The block at the top of a hollow strut has a blind 24 mm bore through which a drive's supply wires pass, and this part must shut that bore off from the strut below, whose tube has open holes that let in dust and splashes. Measured from the bore's open lower end, the first obstacle inside is a cable socket at 32 mm, and nothing comes nearer than 35 mm below the end; no wire passes the part and it carries no load, but it can't be reached once the strut is bonded on. We need 400 a year for a product rated IP54.

With no load and no wire to let through, a plain plug that seals on its rim is enough. I cut it as a disc from closed-cell foam, which does not soak up water.

The disc is 25 mm across for the 24 mm bore. The foam is squeezed by 0.5 mm all round, which seals it and holds it in place without glue. It is 5 mm thick, a fifth of its width, so it has a broad rim on the wall and is easy to push in square. Set a little way inside the open end, it stays well short of the socket at 32 mm.

A laser cuts the disc from flat sheet, so 400 a year need no tool. Both faces are alike, and it can't go in the wrong way round.

The part in CadQuery (millimetres):

```python
"""Strut bung."""

import cadquery as cq

FOAM_T = 5
BLOCK_BORE = 24

outside = BLOCK_BORE + 1

result = cq.Workplane("XY").circle(outside / 2).extrude(FOAM_T)
```
